The control board of a small rover lies between two upright side frames, under a lid that is lifted off for wiring. This part carries the board. One is needed a year.

Datum: centre of the board's underside, x forward, z up.
- Board 92 × 64 mm, ST2.2 screws at x ±42, y ±28. Pins need air under it.
- Frames: inner faces at y ±46. M3-clearance holes at x 16 and 36, z 10, take ST2.9 screws from outside.
- Bolt heads, 5.7 across and 1.7 high, stand on both frames at x −5, z 4. A cable tie passes at x −41, z −5.
- The lid covers x −59 to 54. It rests on this part at z −3; its side walls are 2 mm thick, with inner faces at y ±43.9, and are cut away from x 11.2 to 40.8 up to z 14.8, which leaves room at the frame screws. It must be guided sideways.
- Seven leads come up from below, behind the board. Others come through an opening in the lid's rear wall, 60 mm wide and 22 mm high.
- Plugs are pushed in from above. Outdoor use, dust.

A flat floor with lugs suits a print lying on its floor without support, and ASA stands sunlight. The floor is 2 mm thick, 113 × 91.8 mm, which leaves 0.1 mm to each frame. Four posts, 6.4 across and 3 high, give the board's pins air and take its screws in 1.7 mm holes.

The frame screws sit 13 mm above the floor, so a lug 17.5 mm high rises on each side. It is hollowed to a 2 mm skin between two solid blocks, and each block has a 2.3 mm hole 8 mm deep for its screw. The lug stands in the cut-out of the lid's wall, with 0.3 mm to spare at each end and on top.

Behind the lugs, ribs 2 mm thick and 8 mm high stiffen the floor against the push of the plugs. They stand 0.2 mm inside the lid's walls and so guide it. A slot 9 × 66 mm behind the board lets the leads up. They fill little of it, so it also lets dust up to the board, where damp would make the dust conduct. Packing the slot would not keep dust out, as the lid is open behind too. The board's designer is therefore asked to coat both faces of the board with acrylic conformal lacquer, about 0.05 mm thick, its sockets masked. A coat so thin needs no extra room on the posts. Notches 2.1 mm deep in both edges clear the bolt heads and the cable tie.

CAD program (CadQuery, mm):

```python
"""Front tray, in the rover's frame: the front is -x, and the brief's datum lies at CONTROL_AT."""

import math
import cadquery as cq

PILOT = 2.3
PILOT_SMALL = 1.7
SKIN = 2
SHOCK_ON_FRAME = {"front": (-113, 66, 216), "rear": (-126, 66, 210)}
FRAME_IN = 46
DECK_NOSE, DECK_BACK, DECK_FLOOR = (-176, 230), (-59, 250), 209
FRONT_TRAY_SCREWS = [(-154, 222), (-134, 222)]
COUPLER_AT = (-68, 198.5)
COUPLER_SLOPE = 45
TIE_WRAP_PITCH = 25
COVER_HALF = FRAME_IN - 0.1
TRAY_LUG_X, TRAY_LUG_TOP, TRAY_RIB = (-158.5, -129.5), 226.5, 8
CONTROL_AT = (-118, 0, 212)
CONTROL_HOLES = [(x, y) for x in (-42, 42) for y in (-28, 28)]


def block(xs, ys, zs, radius=0):
    """A box between two x, two y and two z, its upright edges rounded."""
    low = [min(pair) for pair in (xs, ys, zs)]
    size = [abs(pair[1] - pair[0]) for pair in (xs, ys, zs)]
    body = cq.Workplane("XY").box(*size, centered=False).translate(tuple(low))
    return body.edges("|Z").fillet(radius) if radius else body


# The tie wraps sit along the sloping coupler
TIE_WRAP_RUN = TIE_WRAP_PITCH / 2
TIE_WRAP_X = COUPLER_AT[0] - TIE_WRAP_RUN * math.cos(math.radians(COUPLER_SLOPE))
TIE_WRAP_Z = COUPLER_AT[1] + TIE_WRAP_RUN * math.sin(math.radians(COUPLER_SLOPE))


def bolt_notches(x, zs, half=3.5):
    """Room for what stands on the frames' inner faces: the heads of the shock bolts, a cable tie."""
    notch = block((x - half, x + half), (FRAME_IN - 2.2, FRAME_IN), zs)
    return notch.mirror("XZ", union=True)


def deck_notches(low):
    shock_x, _, shock_z = SHOCK_ON_FRAME["front"]
    return bolt_notches(shock_x, (low, shock_z + 3.5)).union(bolt_notches(TIE_WRAP_X + 1, (low, TIE_WRAP_Z + 6), 5))


def make_front_tray():
    tray = block((DECK_NOSE[0] + 4, DECK_BACK[0]), (-COVER_HALF, COVER_HALF), (DECK_FLOOR - SKIN, DECK_FLOOR), 1)

    posts = (
        cq.Workplane("XY", origin=(CONTROL_AT[0], CONTROL_AT[1], DECK_FLOOR))
        .pushPoints(CONTROL_HOLES)
        .circle(3.2)
        .extrude(CONTROL_AT[2] - DECK_FLOOR)
    )
    pilots = (
        cq.Workplane("XY", origin=CONTROL_AT)
        .pushPoints(CONTROL_HOLES)
        .circle(PILOT_SMALL / 2)
        .extrude(-(CONTROL_AT[2] - DECK_FLOOR + SKIN))
    )
    tray = tray.union(posts).cut(pilots)

    for s in (-1, 1):  # the lugs that the frames carry it by, and the ribs that stiffen it and guide the lid
        lug = block(TRAY_LUG_X, (s * (COVER_HALF - 8), s * COVER_HALF), (DECK_FLOOR, TRAY_LUG_TOP))
        pocket = block(
            (TRAY_LUG_X[0] + 8.5, TRAY_LUG_X[1] - 8.5),
            (s * (COVER_HALF - 8), s * (COVER_HALF - SKIN)),
            (DECK_FLOOR, TRAY_LUG_TOP),
        )
        rib = block(
            (TRAY_LUG_X[1], DECK_BACK[0] - SKIN - 0.3),
            (s * (COVER_HALF - 2 * SKIN - 0.2), s * (COVER_HALF - SKIN - 0.2)),
            (DECK_FLOOR, DECK_FLOOR + TRAY_RIB),
        )
        tray = tray.union(lug.cut(pocket)).union(rib)

    # Where screws through the side frames enter the tray
    screws = cq.Workplane("XZ").pushPoints(FRONT_TRAY_SCREWS).circle(PILOT / 2).extrude(FRAME_IN, both=True)
    tray = tray.cut(screws)

    tray = tray.cut(block((-71, -62), (-33, 33), (DECK_FLOOR - SKIN, DECK_FLOOR), 3))  # way for the cables
    return tray.cut(deck_notches(DECK_FLOOR - SKIN))


result = make_front_tray()
```
